- Front and sides of a light hood's closed upper half; holds lamps, electrics tray, control panel and rear cover.
- x from the middle, y from the front foot line, z from the bench.
- Sits on a deck at z 331. M5 screws from below at x ±311, y 112 and 280, and x −265, 0, 265, y 82; M5 threads under the deck at x ±311, y 460.
- Outside 650 wide, top at z 750; front leans back 11.3° from the foot line.
- Roof lies between the walls, flush with their tops; its 24 mm flanges are spot-welded to front and sides.
- Rear cover seats at y 498: M4 at x ±311, z 365, 535, 705. Its laps slide onto the head of an M3 screw in each side wall, at y 479, z 384, with a clinch nut inside.
- Panel centre x −55, 590 up the slope: M4 at −154, 0, 154 by ±50. Its 156 × 70 board, 72 left of centre, passes inside.
- M3 through the left wall (y, z): lamp 157/399, 214/367, 371/367; tray 399/399, 399/422, 399/668. Right: lamp mirrored about y 265, tray about z 533.5.
- The tray carries a 230 V supply, so the shell is earthed: bare M5 press-in stud in the right foot flange, x 311, y 437, 5 mm hole.
- Twelve a year.

Front and both sides come from one 2 mm 5052 blank, so the two visible front corners are bends and need no welding or grinding. The rear stays open for service.

Inward flanges, 24 mm wide, run along the foot of all three walls and rest on the deck. The cut edges beside them stand 0.6 mm higher, so only the flanges bear. The flanges are bent first and the two long corners last; the front one stops 14 mm short of the corner bends to leave the punch room.

Two more flanges turn in at the rear and give the cover its seat at y 498. Clinch nuts go into the flanges and round the panel opening, as 2 mm sheet is too thin to tap for screws that are undone in service. The two rear corner holes are plain, 6.5 mm, because there the thread lies under the deck.

The panel opening is 350 × 78 mm. It passes the board and still leaves metal for the six nuts at ±50 mm.

CAD program (build123d, mm):

```python
"""Upper shell."""

import math
from build123d import *

WIDTH, DEPTH, HEIGHT, ROOF_DEPTH = 650, 500, 750, 350
LEAN = math.atan2(DEPTH - ROOF_DEPTH, HEIGHT)
SHEET, RADIUS = 2, 2  # wall and inside bend radius
BEND = SHEET + RADIUS
LIP, RELIEF = 24, 1  # inward flanges and corner relief
LIP_SHORT = 12  # flanges stop short of the front corners, where the punch needs room
SEAM = 0.6  # cut edges stand off the deck, so that only the flanges bear
SIDE_X = WIDTH / 2
REAR_Y = DEPTH - SHEET
TIER_Z = 331
LIP_HOLE = 14  # screws stand this far inside the outer face
LIP_X = SIDE_X - LIP_HOLE
TIER_SIDE_YS = (112, 280)
TIER_CORNER_Y = 460
TIER_FRONT_XS = (-265, 0, 265)
TIER_FRONT_Y = 82
COVER_SIDE_ZS = (365, 535, 705)
LOCATOR_AT = (479, 384)
CLEAR = {3: 3.4, 4: 4.5, 5: 5.5, 6: 6.6}
LOOSE = {4: 5.5, 5: 6.5}  # screw holes that meet across bends and welds
STUD_HOLE = 5
CLINCH = {3: (4.2, 6.3, 1.5), 4: (5.4, 7.9, 2), 5: (6.4, 8.7, 2)}  # shank, body, height
PANEL_AT = (-55, 590)
PANEL_SCREWS = [(x, y) for y in (-50, 50) for x in (-154, 0, 154)]
CUT_OUT, CUT_OUT_R = (350, 78), 10
LAMP_Y = 265
CARRIER_SCREWS = [(157, 399), (214, 367), (371, 367)]  # y, z on the left wall
TRAY_WALL_SCREWS = [(399, 399), (399, 422), (399, 668)]
ANGLE_Z = (TRAY_WALL_SCREWS[0][1] + TRAY_WALL_SCREWS[-1][1]) / 2
SHELL_EARTH_AT = (LIP_X, 437)
X, Y, Z = Vector(1, 0, 0), Vector(0, 1, 0), Vector(0, 0, 1)
FRONT = Vector(0, -math.cos(LEAN), math.sin(LEAN))
UP_SLOPE = Vector(0, math.sin(LEAN), math.cos(LEAN))


def at(point, up, across=None):
    return Plane(Vector(point), x_dir=across, z_dir=up).location


def front(x, z, behind=0):
    """The point at height z that lies so far behind the sloping front."""
    return Vector(x, z * math.tan(LEAN) + behind / math.cos(LEAN), z)


def slope(x, s, proud=0):
    """A place on the front, s up its slope."""
    return at(X * x + UP_SLOPE * s + FRONT * proud, FRONT, X)


def rear(x, z, y):
    """A place on an upright sheet, seen from behind."""
    return at((x, y, z), Y, -X)


TIER_SIDES = [(x, y) for x in (-LIP_X, LIP_X) for y in TIER_SIDE_YS]
TIER_CORNERS = [(x, TIER_CORNER_Y) for x in (-LIP_X, LIP_X)]
TIER_FRONTS = [(x, TIER_FRONT_Y) for x in TIER_FRONT_XS]
COVER_SIDES = [(x, z) for x in (-LIP_X, LIP_X) for z in COVER_SIDE_ZS]
WALL_SCREWS = [at((-SIDE_X, y, z), -X) for y, z in CARRIER_SCREWS] + [at((SIDE_X, 2 * LAMP_Y - y, z), X) for y, z in CARRIER_SCREWS]
WALL_SCREWS += [at((-SIDE_X, y, z), -X) for y, z in TRAY_WALL_SCREWS] + [at((SIDE_X, y, 2 * ANGLE_Z - z), X) for y, z in TRAY_WALL_SCREWS]
LOCATORS = [at((side * SIDE_X, *LOCATOR_AT), X * side) for side in (-1, 1)]


def outline(*corners):
    return Face(Wire.make_polygon([Vector(c) for c in corners]))


def wall(out, *corners):
    """A flat wall that faces out. Its corners are given on the bends' centre lines."""
    extrude(outline(*(Vector(c) + out * RADIUS for c in corners)), SHEET, dir=out)


def fold(start, end, out, new):
    """The bend about start-end between a wall that faces out and one that faces new."""
    start, end = Vector(start), Vector(end)
    edge = outline(start + out * RADIUS, end + out * RADIUS, end + out * BEND, start + out * BEND)
    revolve(edge, Axis(start, out.cross(new)), out.get_angle(new))


def lip(start, end, out, new, wide=LIP - BEND, mitres=(0, 0)):
    """An edge flange, relieved at both ends."""
    along = (Vector(end) - Vector(start)).normalized()
    start, end = Vector(start) + along * RELIEF, Vector(end) - along * RELIEF
    reach = out.cross(new).normalized().cross(new) * wide
    fold(start, end, out, new)
    wall(new, start, end, end + reach - along * wide * mitres[1], start + reach + along * wide * mitres[0])


def pierce(d, places):
    with Locations(*places):
        Hole(d / 2, SHEET + 0.5)


x, y1, z0, hem = SIDE_X - BEND, REAR_Y - BEND, TIER_Z + BEND, TIER_Z + SEAM
sill, brow = lambda x, z=hem: front(x, z, BEND), lambda x: front(x, HEIGHT - BEND * math.sin(LEAN), BEND)
x0, y0 = x - LIP_SHORT, sill(x).Y + LIP_SHORT
with BuildPart() as piece:
    wall(FRONT, sill(-x), sill(-x0), sill(-x0, z0), sill(x0, z0), sill(x0), sill(x), brow(x), brow(-x))
    lip(sill(RELIEF - x0, z0), sill(x0 - RELIEF, z0), FRONT, -Z, mitres=(1, 1))
    for side in (-1, 1):
        u = side * x
        fold(sill(u), brow(u), FRONT, X * side)
        wall(X * side, sill(u), (u, y0, hem), (u, y0, z0), (u, y1, z0), (u, y1, HEIGHT), front(u, HEIGHT, BEND))
        lip((u, y0 + RELIEF, z0), (u, y1, z0), X * side, -Z, mitres=(1, 0))
        lip((u, y1, z0), (u, y1, HEIGHT), X * side, Y)
    with BuildSketch(Plane(slope(*PANEL_AT))):
        RectangleRounded(*CUT_OUT, CUT_OUT_R)
    extrude(amount=-SHEET, mode=Mode.SUBTRACT)
    pierce(CLINCH[4][0], [slope(*PANEL_AT) * Pos(p) for p in PANEL_SCREWS] + [rear(*p, REAR_Y) for p in COVER_SIDES])
    pierce(CLINCH[5][0], [Pos(*p, TIER_Z) for p in TIER_SIDES + TIER_FRONTS])
    pierce(LOOSE[5], [Pos(*p, TIER_Z) for p in TIER_CORNERS])
    pierce(STUD_HOLE, [Pos(*SHELL_EARTH_AT, TIER_Z)])
    pierce(CLEAR[3], WALL_SCREWS)
    pierce(CLINCH[3][0], LOCATORS)

result = piece.part
```
